- Last piece of a rover's arm: joins the wrist's roll actuator to exchangeable tools.
- Tool side: ISO 9409-1-50-4-M6, that is four M6 on a 50 mm circle, a 31.5 mm centring recess and a 6 mm H7 hole for a locating pin on the same circle.
- Actuator side: a 24 mm output face with a centring spigot 7.95 mm in diameter and 3 mm long, and four M3 threads on a 16 mm circle.
- Screws to the actuator go in from the tool side, and a tool's spigot may enter up to 6 mm.
- Behind: the wrist's yoke, 3 mm from the flange's back; it does not roll with the flange.
- Load: 3 kg held 112 mm in front of the tool face, plus the tool itself, 4 N m of bending in all; 6 N m peak about the axis.
- Outdoors, dusty. One a year.

The standard fixes the front face, so the choices lie in the depth. The disc is 63 mm in diameter and 12 mm thick. The 31.5 mm recess goes 9 mm deep: the M3 cap heads take 3 mm of it, and 6 mm stay free for a tool's spigot. A 3 mm floor remains, with an 8 mm bore that centres on the actuator's spigot.

With 4 N m of bending, the M3 screws, 11.3 mm apart in pairs, see about 180 N each. As the flange rolls, two of them come into line with the load, 16 mm apart, and one alone then takes 250 N, which is still little for M3.

The four M6 threads go right through, so a tool's screws may reach at most 14 mm in from the tool face; at 15 mm they meet the yoke and jam the roll. The pin's hole is reamed 6.2 mm deep and stays blind, so the pin cannot be pushed out at the back.

Aluminium 6061-T6 keeps the mass low at the far end of the arm. Turning makes the recess and the small bore true to one axis; drilling, tapping and reaming follow.

CAD program (build123d, mm):

```python
"""Tool flange."""

import math
from build123d import *

CLEAR = {3: 3.4, 4: 4.5, 5: 5.5, 6: 6.6, 8: 8.5}
DOWEL_DEPTH = 6.2
ROLL_OUT_PCD = 16
TOOL_T = 12
TOOL_PCD = 50
TOOL_PILOT = 31.5
TOOL_PIN = (6, 12)
TOOL_RECESS = 9  # 6 deep above the heads of its screws
UP = (Align.CENTER, Align.CENTER, Align.MIN)


def polar(radius, degrees):
    return radius * math.cos(math.radians(degrees)), radius * math.sin(math.radians(degrees))


def circle(pcd, count=4, start=45, at=(0, 0)):
    """The points of a bolt circle."""
    return [(at[0] + x, at[1] + y) for x, y in (polar(pcd / 2, start + 360 * k / count) for k in range(count))]


def holes(d, points=((0, 0),), face=Plane.XY, depth=None):
    with Locations(face), Locations(*points):
        if depth:
            Cylinder(d / 2, depth, align=(Align.CENTER, Align.CENTER, Align.MAX), mode=Mode.SUBTRACT)
        else:
            Hole(d / 2)


def reamed(d, depth, points, face):
    """Blind reamed holes, with the point of the drill below them."""
    drill = d - 0.25
    holes(d, points, face, depth)
    holes(drill, points, face, depth + 0.5)
    with Locations(face.offset(-depth - 0.5 - 0.3 * drill)), Locations(*points):
        Cone(0, drill / 2, 0.3 * drill, align=UP, mode=Mode.SUBTRACT)


def half_section(outside, inside=(), edge=0.5):
    """Half the section of a round piece from its steps (diameter, from z, to z), with chamfered edges."""
    inside = inside or [(0, outside[0][1], outside[-1][2])]
    ring = [Vector(d / 2, z) for d, *ends in outside for z in ends] + [Vector(d / 2, z) for d, *ends in reversed(inside) for z in reversed(ends)]
    points = []
    for a, p, b in zip(ring[-1:] + ring, ring, ring[1:] + ring[:1]):
        if edge and p.X and (p - a).cross(b - p).Z > 0:
            size = min(edge, 0.4 * (p - a).length, 0.4 * (p - b).length)
            points += [p + (a - p).normalized() * size, p + (b - p).normalized() * size]
        else:
            points.append(p)
    with BuildSketch(Plane.XZ) as section:
        Polygon(*points, align=None)
    return section.sketch


with BuildPart() as flange:
    revolve(half_section([(63, -TOOL_T, 0)], [(8, -TOOL_T, -TOOL_RECESS), (TOOL_PILOT, -TOOL_RECESS, 0)]), Axis.Z)
    holes(CLEAR[3], circle(ROLL_OUT_PCD))
    holes(6, circle(TOOL_PCD))
    reamed(TOOL_PIN[0], DOWEL_DEPTH, [(TOOL_PCD / 2, 0)], Plane.XY)

result = flange.part
```
